- Protects each end of a wooden rule; its outer face is the measuring face, from which the scale starts.
- Datum: that face, x = 0.
- The slat is 15.9 mm wide and 3.4 thick. Its tip is thinned to 2.6 mm, equally on both sides, from x = 0.4 to a shoulder at x = 7.4. Its end is chamfered 0.3 mm across the width, on both sides, to make room for the cap's bends. The cap must lie flush with the slat.
- On one side only, the tip has two holes, 1.5 mm wide and 0.5 deep, at x = 4.4, 4.7 mm either side of the centreline.
- The other side carries the scale on, along both edges: marks at 1.59, 3.18, 4.76 and 6.35 mm, reaching 2.8, 3.8, 2.8 and 4.8 mm in from the edge.
- It gets knocked, rubbed and damp. 400,000 a year.

Flush on a 2.6 mm tip in a 3.4 mm slat leaves 0.4 mm a side, which fixes the sheet. Brass C260 folds easily at that thickness and doesn't rust.

The cap is a U, 7.2 mm long. Its end wall seats on the end grain at x = 0.4, and its legs stop 0.2 mm short of the shoulder, so nothing else sets the measuring face. The inside bend radius is 0.4 mm, one thickness.

A progressive die marks the strip flat and then folds it. The marks are 0.45 mm wide and 0.2 deep, half the sheet, and stop 0.4 mm short of the edges. The first begins at 1.36 mm, clear of the bend, which ends at 0.8.

Two hollow stakes, 0.4 mm high, are driven from the plain leg into the slat's holes after the cap is pushed on. They need no separate fastener and leave the marked leg whole.

The part in CadQuery (millimetres):

```python
"""End cap. x = 0 is the measuring face. Ticks on the upper leg, stakes in the lower."""

import cadquery as cq

INCH = 25.4
WIDTH, THICK = 5 / 8 * INCH, 3.4
DIVISION = INCH / 16
TICKS = {16: WIDTH / 2, 8: 6, 4: 4.8, 2: 3.8, 1: 2.8}  # every so many divisions: length from the edge
ON_CAP = 4
SHEET = 0.4
CAP_L, CAP_BEND_R = 7.2, 0.4
MARK_W, MARK_DEPTH = 0.45, 0.2
STAKES = [(4.4, y) for y in (-4.7, 4.7)]  # from the measuring face
STAKE_D, STAKE_H = 0.7, 0.4


def tick_length(n):
    return next(length for every, length in TICKS.items() if n % every == 0)


MARKS = [(n * DIVISION, side * (WIDTH - SHEET - tick_length(n)) / 2, tick_length(n) - SHEET) for n in range(1, ON_CAP + 1) for side in (-1, 1)]
staked = True

inside = (
    cq.Workplane("XY")
    .box(CAP_L, WIDTH, THICK - 2 * SHEET, centered=(False, True, True))
    .edges("|Y and <X")
    .fillet(CAP_BEND_R)
    .translate((SHEET, 0, 0))
)
cap = (
    cq.Workplane("XY")
    .box(CAP_L, WIDTH, THICK, centered=(False, True, True))
    .edges("|Y and <X")
    .fillet(CAP_BEND_R + SHEET)
    .cut(inside)
)
for x, y, length in MARKS:
    cap = cap.cut(cq.Workplane("XY").box(MARK_W, length, 2 * MARK_DEPTH).translate((x, y, THICK / 2)))
if staked:
    cone = cq.Solid.makeCone(STAKE_D / 2 + STAKE_H, STAKE_D / 2, STAKE_H)
    stakes = cq.Workplane("XY").pushPoints(STAKES).eachpoint(lambda loc: cone.moved(loc), True)
    cap = cap.union(stakes.translate((0, 0, SHEET - THICK / 2)))
    cap = cap.cut(stakes.translate((0, 0, -THICK / 2)))

result = cap
```
